A 1,051 kg machine hangs from one shackle with a 19 mm pin, and this part takes that load into the frame and also anchors an air cylinder. Measured back from the face of the front frame ring, and up from the machine's axis: the ring offers steel from 325 to 388 mm up; a 40 mm square cross tube has its front face at 417 mm and its middle 315 mm up; the centre of mass is at 242 mm, near the axis. The air cylinder's 20 mm pin is at 297 mm, 125 mm up, and pushes forward with 10.8 kN, 8 to 14 degrees off level; another cylinder, 176 mm in radius, fills the space up to 264 mm. The machine should hang within 5 degrees of level, the top limit is 450 mm, and we make 30 a year.

Both jobs lie in the machine's middle plane, so one flat plate can do them: 15 mm S355, laser-cut and welded to ring and cross tube.

The one shackle hole is 234 mm from the ring and 342 mm up. That is 8 mm from the centre of mass, so the machine hangs about 1.3 degrees off level. There is no row of holes to choose from: at 64 mm spacing, a second and a third would lie 56 and 120 mm behind the centre of mass, and from them the machine would hang front down by about 9 and 19 degrees, which misses the 5 allowed. With 20 mm of steel above the hole, tear-out is 10,300 / (2 x 20 x 15) = 17 MPa. As a beam between ring and tube the plate has its worst place 90 mm from the ring, where it is 44 mm deep: about 85 MPa.

An ear hangs down to the air cylinder's pin. It passes behind the large cylinder, which keeps its neck to about 52 mm. The push acts 56 mm below that neck and bends it with about 90 MPa. Above, the ear widens to 170 mm, and its corners are rounded. The push also bends the plate between ring and tube, and harder than the lift does. It acts 225 mm below the middle of the 44 mm section, so the ring must hold the plate down with up to (10.5 x 225 - 2.6 x 297) / 417 + 2.6 = 6.4 kN. At 90 mm from the ring that bends it with 6,400 x 90 / 4,840 = 119 MPa; with 16 MPa of compression this makes about 135 MPa, the plate's highest stress, against a yield point of 355 MPa.

CAD program (build123d, mm):

```python
"""Lifting plate."""

from functools import cache
from build123d import *

CENTRE_T = 10
CENTRE_SEAT_CUT = 0.5
RING_T = 97.5
RING_Z = CENTRE_T / 2 - CENTRE_SEAT_CUT
FLANGE_T = 16
HOUSING_Z = RING_Z + RING_T
FLANGE_Z = HOUSING_Z + FLANGE_T
CAP_R = 176
FRAME_RING_BORE_R, FRAME_RING_T = 325, 10
FRAME_X = FLANGE_Z + FRAME_RING_T
TUBE = 40
TOP_Z = 315
TOP_TIE_X = 565
LIFT_T, LIFT_TOP, LIFT_HOLE_X, LIFT_HOLE_Z = 15, 372, 362, 342
ANCHOR_X = 425
ANCHOR_Z = 125
AXLE_HOLE_D = 20.2
CUT = Mode.SUBTRACT


def anticlockwise(points):
    area = sum(a[0] * b[1] - a[1] * b[0] for a, b in zip(points, [*points[1:], points[0]]))
    return points if area > 0 else points[::-1]


def outline(points, radius=0):
    with BuildSketch() as sketch:
        Polygon(*anticlockwise(points), align=None)
        if radius:
            fillet(sketch.vertices(), radius)
    return sketch.sketch


def holes(places, d):
    with Locations(*places):
        Circle(d / 2, mode=CUT)


@cache
def make_lifting_plate():
    """One hole for the shackle, close to the centre of mass, and an ear below for the air cylinder. X runs back from a zero 128 mm ahead of the ring's face, and Y up from the machine's axis."""
    end, low = TOP_TIE_X - TUBE / 2, TOP_Z - TUBE / 2
    with BuildPart() as part:
        with BuildSketch() as sketch:
            add(outline([(FRAME_X, FRAME_RING_BORE_R + 3), (FRAME_X + 90, FRAME_RING_BORE_R + 3), (FRAME_X + 130, low), (ANCHOR_X - 90, low), (ANCHOR_X - 30, CAP_R + 9),
                         (ANCHOR_X - 22, ANCHOR_Z - 22), (ANCHOR_X + 22, ANCHOR_Z - 22), (ANCHOR_X + 22, ANCHOR_Z + 56), (ANCHOR_X + 80, low), (end, low), (end, LIFT_TOP), (FRAME_X, LIFT_TOP)]))
            fillet([v for v in sketch.vertices() if FRAME_X + 1 < v.X and (v.X < end - 1 or v.Y > low + 1)], 14)
            holes([(LIFT_HOLE_X, LIFT_HOLE_Z)], 20)
            holes([(ANCHOR_X, ANCHOR_Z)], AXLE_HOLE_D)
        extrude(amount=LIFT_T)
    return part.part


result = make_lifting_plate()
```
